- Sets and holds the spring force in a lamp's friction swivel; there are two swivels per lamp.
- Pivot: M8 x 0.75 thread, with two flats 7 mm across along its whole length and a 0.5 mm chamfer at the tip. In one swivel it is hollow and mains leads hang out of it while the nut is turned.
- Chamber: 13 mm bore. From the last spring to the pivot's tip there is 3 mm, and nothing may stand past the tip.
- Spring: bears on the nut's face, 8.2 mm inside and 12.5 outside.
- Tool: a tubular key, 12.5 mm outside and 8.5 inside, with two prongs. No spanner fits round the nut.
- Load: 690 N steady, up to 1,500 N when someone pulls hard on the lamp.
- Secured with thread locker; must come undone for adjustment.
- 40,000 a year.

With no room for a hexagon, the nut is a plain ring driven from its end face. It is 12.5 mm across, which covers the whole spring and leaves 0.25 all round in the chamber. At 3 mm high it ends level with the pivot. The pivot's chamfer leaves 2.5 mm of thread, just over three turns, and its flats take about a third off each turn. Even 1,500 N puts only about 70 MPa of shear on the rest.

One slot, 1.5 wide and 1 deep, runs right across the outer face. The bore splits it into two opposite notches, so a hollow key can drive the nut with the leads hanging through its middle.

At 40,000 a year it pays to cold head the ring from C10C steel, then slot and tap it. The shape has no undercut, and the nut is zinc plated.

The model, in FreeCAD:

```python
"""Ring nut."""

import FreeCAD as App
import Part
from FreeCAD import Vector

PIVOT_THREAD = 8
PACK_D = 12.5
RING_NUT_H = 3
NUT_SLOT = (1.5, 1)


def ring(outside, bore, height):
    return Part.makeCylinder(outside / 2, height).cut(
        Part.makeCylinder(bore / 2, height)
    )


slot_width, slot_depth = NUT_SLOT

slot = Part.makeBox(
    2 * PACK_D,
    slot_width,
    slot_depth,
    Vector(-PACK_D, -slot_width / 2, RING_NUT_H - slot_depth),
)
collar = ring(PACK_D, PIVOT_THREAD, RING_NUT_H).cut(slot)

result = collar
Part.show(result)
```
